This chassis carries a coater's electrics and valves. It is fitted out on the bench, then lowered through the cabinet's 610 x 360 opening, centred on x 0, y 0. y runs to the rear, z from the chassis's underside.

- **Supports:** six, M4, 10 high, at x -268, -12, 268, y -100, 160.
- **Device rails**, 260 long: (-135, -40), (-69, 124).
- **Wiring ducts:** (-10, 52), (-110, -122), (10, -35).
- **Units:** filter (-238, 124), relay (194, 124), pump board (120, 124), ejector (222, 22), manifold (232, -62), valves (190, -95) and (190, -25).
- **Ties on the floor**, M4: for wires at x 270, y -122, -55, 12; for hoses, on pillars, at (191, 82), (212, 82), (230, 0).
- **Earth stud**, M4: (-200, 95).
- **Two servo drives**, upright, backs at y -138: 1 kg, 40 wide, 170 deep, at x 70 and 130, screws at z 24 and 180.
- **Cables from the deck** are tied at the rear, z 95, x -84, -62, -34 and 120. Button wires leave at the front right corner.

The deck lies at z 210. All metal must be earthed. 60 a year.

At 560 x 310 mm the tray passes the 610 x 360 mm opening with everything mounted. It is laser cut and folded from 1.9 mm galvanised DX51D and left bare, because the zinc connects whatever stands on it to earth and paint would not.

Lips 14 mm high stiffen both long edges. The front one rises to an upstand 130 mm wide, as the two drives span 100 mm. It ends at 192 mm, which is 12 mm above the upper screws and 18 mm under the deck. The drives' weight acts 85 mm out: 2 x 9.81 x 85 = 1,670 N mm. Beside the lower screws' two 5.4 mm holes, 119 x 1.9² / 6 = 72 mm³ remain, which see 23 MPa.

From the rear lip a 60 mm stem carries a bar, 224 x 20 mm, that holds the cable ties at 95 mm. Both grow out of the same blank and need no bracket.

Most of the floor's holes take pressed nuts, so the devices there are screwed on from above. A 25 x 7 mm notch lets the button wires out.

The part in build123d (millimetres):

```python
"""Chassis. A tray with two stiffening lips; the front one rises to an upstand for the servo drives, the rear one to a bar for cable ties."""

from build123d import *

Y = Vector(0, 1, 0)
Z = Vector(0, 0, 1)
DOWN = (Align.CENTER, Align.CENTER, Align.MAX)  # hangs under its origin


def both(*sizes):
    """Each size to either side of the middle."""
    return sorted(side * size for size in sizes for side in (-1, 1))


def row(pitch, count, middle=0):
    """Evenly spaced places about a middle."""
    return [middle + pitch * (k - (count - 1) / 2) for k in range(count)]


def grid(xs, ys, zs):
    """Every point that these coordinates give; each is a number or a list."""
    xs, ys, zs = (v if isinstance(v, (list, tuple)) else [v] for v in (xs, ys, zs))
    return [Vector(x, y, z) for x in xs for y in ys for z in zs]


CLEARANCE = {3: 3.4, 4: 4.5, 5: 5.5, 6: 6.6, 8: 9}
COUNTERBORE = {3: 6.5, 4: 8, 5: 9.5, 6: 11}
CLINCH = {3: (4.2, 6.3, 1.5), 4: (5.4, 7.9, 2), 5: (6.4, 8.7, 2), 8: (10.5, 12.7, 5.5)}  # self-clinching nuts: shank, body, high
STANDOFF = {3: (4.2, 8), 4: (7.1, 10)}  # self-clinching standoffs: across, high
CHASSIS_T, CHASSIS_L, CHASSIS_FRONT, CHASSIS_REAR = 1.9, 560, -140, 170
CHASSIS_SCREWS = (-268, -12, 268), (-100, 160)
CHASSIS_LIP, CHASSIS_NOTCH = 14, (25, 7)  # the buttons' wires leave by the notch
UPSTAND_X, UPSTAND_W, UPSTAND_H = 100, 130, 192
TIE_BAR_X, TIE_BAR_Z, TIE_BAR_H = (-84, -62, -34, 120), 95, 20  # holds what comes down from the deck: heater, earth, sensors, pump
TIE_BAR_STEM = (0, 60)
DRIVE_X = row(60, 2, UPSTAND_X)
DRIVE_Z = 102
DRIVE_PITCH = 156
DIN_AT = [(-135, -40), (-69, 124)]
DIN_L = 260
DIN_SCREW_X = both(DIN_L / 2 - 15)
DIN_SCREWS = [(x + end, y) for x, y in DIN_AT for end in DIN_SCREW_X]
LINK_X = 10
DUCTS_AT = {  # place, turn, length; the wall that is opened for the link
    "Main": ((-10, 52), 0, 520, -1), "Front": ((-110, -122), 0, 280, 1), "Link": ((LINK_X, -35), 90, 144, 0),
}
DUCT_PLACES = {name: Pos(*at, CHASSIS_T) * Rot(0, 0, turn) for name, (at, turn, *_) in DUCTS_AT.items()}
DUCT_SCREW_X = {"Main": row(230, 3), "Front": both(110), "Link": both(50)}
PUMP_BOARD_AT = (120, 124)
PUMP_BOARD_SCREWS = (both(36), both(21))
CHASSIS_EARTH = (-200, 95)
CHASSIS_UNITS = {  # place, length, width, height, pitch of the two screws, height of the lugs
    "Mains filter": ((-238, 124), 76, 45, 30, 66, 3),
    "Heater relay": ((194, 124), 60, 45, 23, 47.6, 3),
    "Ejector": ((222, 22), 70, 20, 24, 60, 3),
    "Air manifold": ((232, -62), 50, 16, 20, 42, 3),
}
VALVES_AT = [(190, -95), (190, -25)]
VALVE_HOLES = [(x, 9) for x in both(17.5)]
CHASSIS_TIES = 270, row(67, 3, -55)
STANDS = {"suction tie": ([(191, 82)], 115), "inlet ties": ([(212, 82), (230, 0)], 102)}
STANDS_AT = [at for places, _ in STANDS.values() for at in places]


def facing(point, way, across=None):
    """A place whose z points along way, and whose x along across."""
    return Location(Plane(Vector(point), x_dir=across, z_dir=way))


def block(xs, ys, zs, mode=Mode.ADD):
    """A box between these limits."""
    with Locations((min(xs), min(ys), min(zs))):
        Box(*(max(v) - min(v) for v in (xs, ys, zs)), align=Align.MIN, mode=mode)


def bore(points, way, d, depth):
    """Flat-bottomed or through holes in a face that looks along way."""
    with Locations(*[facing(p, way) for p in points]):
        Cylinder(d / 2, depth, align=DOWN, mode=Mode.SUBTRACT)


def clear(points, way, m, through, head=0):
    """Clearance holes for screws, counterbored by head."""
    bore(points, way, CLEARANCE[m], through)
    if head:
        bore(points, way, COUNTERBORE[m], head)


def folded(corners, t):
    """The section of a sheet that lies to the left of a line of corners; each bend has the radius t inside."""
    near = [Vector(c) for c in corners]
    lefts = [Z.cross((b - a).normalized()) for a, b in zip(near, near[1:])]
    pairs = list(zip([lefts[0], *lefts], [*lefts, lefts[-1]]))
    far = [p + (a + b) * (t / (1 + a.dot(b))) for p, (a, b) in zip(near, pairs)]
    with BuildSketch(mode=Mode.PRIVATE) as section:
        Polygon(*near, *far[::-1], align=None)
        for p, q, (a, b) in list(zip(near, far, pairs))[1:-1]:
            outer, inner = (p, q) if a.cross(b).Z > 0 else (q, p)
            fillet(section.vertices().sort_by_distance(outer)[0], 2 * t)
            fillet(section.vertices().sort_by_distance(inner)[0], t)
    return section.sketch


def unit_screws(name):
    """Where the two screws of a unit on the chassis lie."""
    (x, y), *_, pitch, _ = CHASSIS_UNITS[name]
    return [(at, y) for at in row(pitch, 2, x)]


def duct_screws(z):
    return [(place * Pos(x, 0, z)).position for name, place in DUCT_PLACES.items() for x in DUCT_SCREW_X[name]]


def chassis_nuts():
    """Places of the clinch nuts under the chassis and behind its upstand."""
    under = DIN_SCREWS + [at for name in CHASSIS_UNITS for at in unit_screws(name)] + duct_screws(-CHASSIS_T) + grid(*CHASSIS_TIES, 0) + STANDS_AT
    return [Vector(at) for at in under], grid(DRIVE_X, CHASSIS_FRONT, row(DRIVE_PITCH, 2, DRIVE_Z))


def valve_screws(z):
    return [Vector(x + u, y + v, z) for x, y in VALVES_AT for u, v in VALVE_HOLES]


section = folded([(CHASSIS_FRONT, CHASSIS_LIP), (CHASSIS_FRONT, 0), (CHASSIS_REAR, 0), (CHASSIS_REAR, CHASSIS_LIP)], CHASSIS_T)
(under, behind), rear_lip = chassis_nuts(), (CHASSIS_REAR - CHASSIS_T, CHASSIS_REAR)
with BuildPart() as chassis:
    extrude(Plane.YZ * section, amount=CHASSIS_L / 2, both=True)
    block(row(UPSTAND_W, 2, UPSTAND_X), (CHASSIS_FRONT, CHASSIS_FRONT + CHASSIS_T), (CHASSIS_LIP, UPSTAND_H))
    block((CHASSIS_L / 2 - CHASSIS_NOTCH[0], CHASSIS_L / 2), (CHASSIS_FRONT, CHASSIS_FRONT + CHASSIS_NOTCH[1]), (0, CHASSIS_LIP), Mode.SUBTRACT)
    block(TIE_BAR_STEM, rear_lip, (CHASSIS_LIP, TIE_BAR_Z))
    block((TIE_BAR_X[0] - TIE_BAR_H / 2, TIE_BAR_X[-1] + TIE_BAR_H / 2), rear_lip, row(TIE_BAR_H, 2, TIE_BAR_Z))
    bore(grid(TIE_BAR_X, CHASSIS_REAR, TIE_BAR_Z), Y, CLINCH[4][0], CHASSIS_T)
    bore(under, -Z, CLINCH[4][0], CHASSIS_T)
    bore(behind, -Y, CLINCH[4][0], CHASSIS_T)
    clear(grid(*CHASSIS_SCREWS, 0), -Z, 4, CHASSIS_T)
    bore(valve_screws(0), -Z, CLINCH[3][0], CHASSIS_T)
    bore([CHASSIS_EARTH], -Z, 4, CHASSIS_T)
    with Locations(PUMP_BOARD_AT):
        bore(grid(*PUMP_BOARD_SCREWS, 0), -Z, STANDOFF[3][0], CHASSIS_T)

result = chassis.part
```
